Technicians open the back of a robot's sensor tower to reach its plugs. The door is a flat 2 mm sheet, 160 × 376 mm, and this seal lies between it and the tower, against rain and hose jets. The opening is 116 mm wide and 365 mm high. At its sides the tower offers flat sheet 40 mm wide, but above and below only the edges of two plates, 6 mm thick. Eight M4 screws hold the door, 68 mm to each side of the middle, at 53 and 159 mm above and below its centre. A metal spacer at each, 10 mm across and 2 mm high, sets the gap. 120 towers are built a year.

A thin door needs a soft seal, so I use closed-cell EPDM foam. At 3 mm it is squeezed by a third when the door lands on the 2 mm spacers.

The frame is cut from sheet in one piece, 158 × 376 mm outside, and its window matches the opening of 116 × 365 mm, so it doesn't catch hands or plugs. At the sides this gives a band 21 mm wide, with at least 5 mm of foam on either side of every spacer. Holes of 9.6 mm grip the spacers while the door is off. But with a plain back, nothing would then hold the frame itself to the upright tower: it would drop off, or its narrow strips would slip from the 6 mm edges. I therefore order the foam with a self-adhesive back over its whole face, and it is stuck to the tower, not to the door. It goes on clean, dry paint, with its window flush with the opening, and a worn frame has to be peeled off.

Top and bottom are the weak places. The plates' edges allow a strip of only 5.5 mm, and the nearest screws are 29 mm away and 136 mm apart. Foam asks for little pressure there, which is a further reason against solid rubber, but whether the door presses evenly enough needs a water test.

The part in build123d (millimetres):

```python
"""Door gasket."""

from build123d import *

FOAM_T, FOAM_GAP, LIMITER_D = 3, 2, 10  # large gaskets of closed-cell EPDM; a metal spacer at each screw sets the squeeze
LIMITER_HOLE = LIMITER_D - 0.4  # the foam keeps it captive
RIM_T = 3
HULL_TOP = 355
DECK_T = 3
RIM_TOP = HULL_TOP + RIM_T
DECK_Z = RIM_TOP + FOAM_GAP + DECK_T
PLATE_T = 6
TOWER_TOP = 742
DOOR_HALF = 58
TOWER_FOOT, TOWER_EAVE = DECK_Z + FOAM_GAP + PLATE_T, TOWER_TOP - PLATE_T
DOOR_H = TOWER_TOP - DECK_Z - 3
DOOR_SCREWS = [(x, z) for x in (-68, 68) for z in range(-159, 160, 106)]  # spaced so that a hex key passes over and under an antenna that stands behind the tower
CUT = Mode.SUBTRACT


def holes(d, points):
    with Locations(*points):
        Circle(d / 2, mode=CUT)


with BuildPart() as p:
    with BuildSketch():
        RectangleRounded(2 * DOOR_HALF + 42, DOOR_H, 5)
        RectangleRounded(2 * DOOR_HALF, TOWER_EAVE - TOWER_FOOT, 3, mode=CUT)
        holes(LIMITER_HOLE, DOOR_SCREWS)
    extrude(amount=FOAM_T)  # the face at z = 0 is self-adhesive and sticks to the tower

result = p.part
```
